- Closes four springy jaws, 12 mm across outside, onto a bushing and the 6.35 mm motor shaft within.
- Datum: the step behind the jaws. The jaws are 11 mm long; the motor's pilot begins at 11.9, its face at 13.5.
- All this turns inside a 38.1 mm bore, at up to 1,500 rpm.
- The motor is already in place when the collar is tightened. A tool reaches it only through a 6 mm side hole, 5.5 mm from the step and 9.5 mm off the axis.
- It must carry the motor's 1.69 N m without slipping, both ways, and release again.
- The same M4 × 14 cap screws hold the motor, and one size is preferred.
- Dry. 400 a year.

A ring slit on one side, with a screw across the slit, can be tightened from the side. The screw sits where the tool arrives: 9.5 mm off the axis, in the middle of an 11 mm width that covers the jaws fully.

An M4 at 4.5 N m pulls with about 5.6 kN. The screw must be of class 12.9 for this, as the proof load of an 8.8 is only 5.1 kN. With friction of 0.12 the shaft holds 0.12 × 5,600 × 0.00635 ≈ 4.3 N m, less what bending the jaws takes. That is over twice the motor's torque.

The outside is 28 mm. It leaves 2.5 mm of steel beyond the thread at the slit and 1.25 mm between the screw's clearance hole and the bore. The head sits in a notch open to the rim, so an M4 × 14 fits and everything swings 4 mm clear of the bore around it.

C45 is turned and reamed, then notched, tapped and slit in one set-up, and blackened.

The model, in build123d:

```python
"""Clamp collar."""

import math
from build123d import *

LEAD = 0.3  # lead-in chamfer
CLEAR = {3: 3.4, 4: 4.5}
HEAD_ROOM = {3: 6, 4: 7.5}
COLLET_D = 12
SLIT_W = 1
COLLAR_D, COLLAR_W, COLLAR_SCREW_Y, COLLAR_SEAT = 28, 11, 9.5, 4
UP = (Align.CENTER, Align.CENTER, Align.MIN)
DOWN = (Align.CENTER, Align.CENTER, Align.MAX)


def contour(start, rows, bore=False):
    """(radius, height over start) along a shaft or a bore, from rows of (diameter, where it ends[, chamfer of its open edges, or of each])."""
    way, points, z0 = -1 if bore else 1, [], 0
    for k, (d, end, *own) in enumerate(rows):
        z1, ends = end - start, []
        for other, size in zip((k - 1, k + 1), (own or [LEAD]) * 2):
            step = way * (d - rows[other][0]) / 2 if 0 <= other < len(rows) else math.inf
            ends.append(min(size, step / 2) if d and step > 0.25 else 0)
        points += [(d / 2 - way * ends[0], z0)] * bool(ends[0]) + [(d / 2, z0 + ends[0]), (d / 2, z1 - ends[1])] + [(d / 2 - way * ends[1], z1)] * bool(ends[1])
        z0 = z1
    return points


def half_section(outside, inside=None):
    with BuildSketch(Plane.XZ) as section:
        Polygon(*outside, *(inside or [(0, outside[0][1]), (0, outside[-1][1])])[::-1], align=None)
    return section.sketch


def sleeve(bore, outside, length, chamfer=LEAD):
    return contour(0, [(outside, length, chamfer)]), contour(0, [(bore, length, chamfer)], bore=True)


COLLAR = sleeve(COLLET_D, COLLAR_D, COLLAR_W)


def collar_notch():
    """The seat of the screw's head, open to the rim."""
    with BuildSketch() as notch:
        with Locations((COLLAR_SCREW_Y + COLLAR_D / 8, COLLAR_W / 2)):
            SlotCenterToCenter(COLLAR_D / 4, HEAD_ROOM[4])
    return notch.sketch


with BuildPart() as collar:
    revolve(half_section(*COLLAR), Axis.Z)
    Box(SLIT_W, COLLAR_D, COLLAR_W, align=(Align.CENTER, Align.MIN, Align.MIN), mode=Mode.SUBTRACT)
    with Locations(Plane.YZ * Pos(COLLAR_SCREW_Y, COLLAR_W / 2)):
        Cylinder(4 / 2, COLLAR_D, align=DOWN, mode=Mode.SUBTRACT)
        Cylinder(CLEAR[4] / 2, COLLAR_D, align=UP, mode=Mode.SUBTRACT)
    extrude(Plane.YZ.offset(COLLAR_SEAT) * collar_notch(), COLLAR_D, mode=Mode.SUBTRACT)

result = collar.part
```
